To mend the track of a small snow vehicle at the course, staff must be able to open it with a punch and close it again with the same pin. The pin goes in from outside through a link with a 1.75 mm hole, a pad 22 mm wide with a 2.0 mm bore, and a second link like the first; the links start 0.3 mm beyond the pad, the track is 38 mm wide, and nothing may stand out of it. The pin must stay put while driving, carry 15 N from each link when the motor stalls, and resist melt water, and a punch can reach its inner end under the vehicle's belly. Forty a year are needed.

A pin that is tight all along would open up the first hole on its way to the second. So only the last 6 mm grips: a straight knurl rolled on 1.77 mm, which enters the outer link alone. The other 30 mm is a 1.70 mm shank that slips through both links with 0.05 mm of play. A punch on the nose drives the pin out the way it came.

At 36 mm long, it ends 1 mm inside each edge of the track. With the load at the link's middle, 4.15 mm from the pad, 15 N bends the shank to about 130 MPa. Stainless 304 yields at 205 MPa or more and does not rust.

It is turned from straight wire. The shank is cut in short lengths close to the collet, since thin wire springs away from the tool. A chamfered nose and a 0.2 mm lead-in on the knurl ease entry.

The part in FreeCAD (millimetres):

```python
"""Closing pin. Stainless wire: its shank slips through both connectors and the pad, and a straight knurl on its +Z end bites into the outer connector; a drift on its nose pushes it out"""

import FreeCAD as App
import Part
from FreeCAD import Vector

PRESS = 0.02
TRACK_W = 38
PIN_D = 1.75
PIN_SUNK = 1
CLOSING_PIN_D = 1.7
CLOSING_PIN_POINT = 0.4
KNURL_D, KNURL_L, KNURL_LEAD = PIN_D + PRESS, 6, 0.2  # the only part of a closing pin that is thicker than the connectors' holes


def turned(profile):
    """Revolves a list of (radius, z) about Z."""
    points = [Vector(radius, 0, z) for radius, z in profile]
    face = Part.Face(Part.makePolygon(points + points[:1]))
    return face.revolve(Vector(0, 0, 0), Vector(0, 0, 1), 360)


r, knurl, c = CLOSING_PIN_D / 2, KNURL_D / 2, CLOSING_PIN_POINT
end = TRACK_W / 2 - PIN_SUNK
step = end - KNURL_L

result = turned([(0, -end), (r - c, -end), (r, c - end), (r, step), (knurl, step + KNURL_LEAD), (knurl, end - c), (knurl - c, end), (0, end)])
Part.show(result)
```
